- Pulled out of a switchboard breaker's front and padlocked, this part must keep the racking release button from working. Shackles are 4 to 6 mm thick.
- Datum: the button's axis, and the fascia's face as y 0; x right, y back, z up.
- Fascia: upright slot 3.4 × 28.4 mm, centred at x -43, z -2, in a finger well 12 mm deep that spans x -65.5 to -40. Right of the well, a shackle bears on the fascia's face.
- Steel wall behind, at y 44, 3 mm thick. The button's shank runs in a 6.2 mm hole in it.
- Button: 6 mm shank, with a 9 mm shoulder that faces back at y 29. Its first 3.5 mm of travel do nothing.
- A spring round the shank, 11 mm outside, pushes the part back with 4 N.
- A 10 mm screw head stands 6 mm proud of the wall at x -12.5, z -0.5.
- A 16 mm racking screw turns at x 23, z -0.5.
- Load: a thumb's push of 100 N on the locked button.
- Indoors; 1,200 a year.

Slot and button lie 43 mm apart, so the tab is an L: one leg comes out through the slot, the other lies on the wall behind the button's shoulder. It is 3 mm DC01, laser-cut, bent once and powder-coated.

The shank passes a 6.4 mm hole, too small for the 9 mm shoulder. Shoulder and wall are 15 mm apart; less the sheet's 3 mm, the tab comes out 12 mm and then stands against the shoulder.

Only then do 6.3 mm of the 7 mm padlock hole stand in front of the fascia's face. A 6 mm shackle goes in with 0.3 mm to spare. A 4 mm one lets the tab slip back 2.3 mm, less than the button's 3.5 mm of idle travel. Tilt in the slot adds to this and must be tested. The tab has 0.2 mm of play to each side in the slot and 0.2 mm round the shank, at most 22.3 mm apart, and the shank has 0.1 mm in the wall, so the tab can tilt by 0.5 × 43 / 22.3 = 0.96 mm at the button. A push of 100 N bends it by 0.3 mm more.

That makes 3.56 mm. With the hole wholly in front of the fascia it would be 4.23 mm, and a 4 mm shackle would let the button go 0.73 mm past its idle travel; so the hole sits 0.7 mm farther back, toward the bend. The sum is still 0.06 mm too much for the button's 3.5 mm, so its designer is asked to make the shank 1.5 mm shorter at its rear end. It still reaches through the wall, and its idle travel grows to 5 mm, which leaves 1.44 mm for tolerances. The button must then be pushed 1.5 mm deeper to release, for which the 12 mm between its shoulder and the tab leave room.

A thumb's push bends the tab with 100 × 43 / (28 × 3² / 6) = 102 MPa, which DC01 stands.

An 11 mm hole clears the screw head, so the tab lies flat on the wall.

The model, in CadQuery:

```python
"""Padlock tab. Pulled out, it shows its padlock hole and blocks the release button.

Drawn pushed home. The brief's datum lies at x 34.5, y -16, z 24 here; the axes point the same way.
"""

import cadquery as cq

PANEL_X = 57.5
BASE_Y = (28, 310)
SCREW_AT = (PANEL_X, 23.5)
BLOCK_SCREWS = [(x, SCREW_AT[1]) for x in (22, 102)]
RELEASE_AT = (34.5, 24)
PADLOCK_X, PADLOCK_PULL, PADLOCK_HOLE = -8.5, 12, 7
PADLOCK_SUNK = 0.7  # of the hole stays behind the fascia's face, so that a 4 mm shackle has less play
FASCIA_FACE = -16
THICKNESS = 3

outer_x, inner_x = PADLOCK_X - THICKNESS / 2, PADLOCK_X + THICKNESS / 2
outer_y, inner_y = BASE_Y[0], BASE_Y[0] - THICKNESS

# Bent sheet: the inside radius is one thickness
tab = (
    cq.Workplane("XY", origin=(0, 0, 8))
    .polyline([
        (outer_x, FASCIA_FACE - 1),
        (inner_x, FASCIA_FACE - 1),
        (inner_x, inner_y),
        (42, inner_y),
        (42, outer_y),
        (outer_x, outer_y),
    ])
    .close()
    .extrude(28)
)
tab = tab.edges("|Z and <X and >Y").fillet(2 * THICKNESS)
tab = tab.edges(cq.selectors.NearestToPointSelector((inner_x, inner_y, 22))).fillet(THICKNESS)

# Release button and block screw holes
tab = (
    tab.copyWorkplane(cq.Workplane("XZ"))
    .pushPoints([RELEASE_AT])
    .hole(6.4)
    .copyWorkplane(cq.Workplane("XZ"))
    .pushPoints(BLOCK_SCREWS[:1])
    .hole(11)
)

# Padlock hole
tab = (
    tab.copyWorkplane(cq.Workplane("YZ"))
    .pushPoints([(FASCIA_FACE + PADLOCK_PULL - PADLOCK_HOLE / 2 + PADLOCK_SUNK, 22)])
    .hole(PADLOCK_HOLE)
)

result = tab
```
